- Keeps a wrist bearing of a robot in its bore and takes the wrist's side load.
- Datum: the floor of a recess, 1 mm deep, in the outer face of the fork's cheek, round a 47 mm bore. The recess is 49 mm across, with a round 7 mm bay for each screw. The bearing boss behind it is 61 mm in diameter.
- The bearing's outer ring ends 0.8 mm below the datum. A picked shim, 41 × 47 mm, fills the difference.
- Inside the shim, parts up to 39 mm across turn with the wrist.
- A belt pulley starts 1.8 mm above the datum. With its belt it is 29 mm across, and the strands leave to the rear, within 11° of straight back.
- Side load: 150 N outward, from a 4 kg tool and the wrist at 3 g.
- It comes off whenever the shim is changed.
- 1,500 a year.

With 1.8 mm under the pulley, the retainer can only be thin: a flat ring of 1 mm. Its 41 mm hole matches the shim, so the shim is backed over its full 3 mm width and the turning parts stay clear.

Three ears carry M2.5 button screws on a 52.4 mm circle, within the 61 mm boss. Ring and ears are 0.6 mm narrower than the recess and its bays. The heads reach higher than the pulley's face, so one ear points straight back, between the belt's strands, and the other two stand forward of the axis, above and below the pulley.

Each ear takes 50 N about 4.2 mm from its screw. Beside the screw hole 3.5 mm of the ear's width is left, 1 mm thick, so the stress there is up to 210 / 0.58 = 360 MPa. Mild steel would yield; hard 301 strip has ample margin and needs no coating. It is laser cut and tumbled, with the corners beside the ears rounded by 0.5 mm.

The part in FreeCAD (millimetres):

```python
"""Bearing retainer."""

import math

import FreeCAD as App
import Part
from FreeCAD import Vector

CLEAR = {2.5: 2.9, 3: 3.4, 4: 4.5, 5: 5.5, 6: 6.6}


def polar(radius, angle):
    return Vector(radius * math.cos(math.radians(angle)), radius * math.sin(math.radians(angle)), 0)


def circle_of(diameter, count, start=0):
    return [polar(diameter / 2, start + 360 * k / count) for k in range(count)]


SUPPORT_SHIM = (41, 47, 0.8)
RETAINER_T = 1
RETAINER_SCREWS = circle_of(52.4, 3, 60)
LUG_R = 3.2
FILLET_R = 0.5


def arc(start, middle, end):
    return Part.Arc(start, middle, end).toShape()


def blend(lug, angle, r):
    """The ends and middle of the fillet between the rim and a lug, from the rim to the lug."""
    centre = polar(r + FILLET_R, angle)
    on_rim = polar(r, angle)
    on_lug = lug + (centre - lug) * (LUG_R / (LUG_R + FILLET_R))
    middle = centre + ((on_rim + on_lug) * 0.5 - centre).normalize() * FILLET_R
    return on_rim, middle, on_lug


r = SUPPORT_SHIM[1] / 2 + 0.7
edges = []
for lug in RETAINER_SCREWS:
    angle = math.degrees(math.atan2(lug.y, lug.x))
    d = lug.Length
    # angle at the origin between the lug and the centre of its fillet
    half = math.degrees(math.acos((d**2 + (r + FILLET_R) ** 2 - (LUG_R + FILLET_R) ** 2) / (2 * d * (r + FILLET_R))))
    rim_in, mid_in, lug_in = blend(lug, angle - half, r)
    rim_out, mid_out, lug_out = blend(lug, angle + half, r)
    edges.append(arc(rim_in, mid_in, lug_in))
    edges.append(arc(lug_in, polar(d + LUG_R, angle), lug_out))
    edges.append(arc(lug_out, mid_out, rim_out))
    edges.append(arc(rim_out, polar(r, angle + 60), polar(r, angle + 120 - half)))
outline = Part.Face(Part.Wire(edges))

holes = [Part.makeCylinder(SUPPORT_SHIM[0] / 2, RETAINER_T)]
holes += [Part.makeCylinder(CLEAR[2.5] / 2, RETAINER_T, p) for p in RETAINER_SCREWS]

result = outline.extrude(Vector(0, 0, RETAINER_T)).cut(holes)
Part.show(result)
```
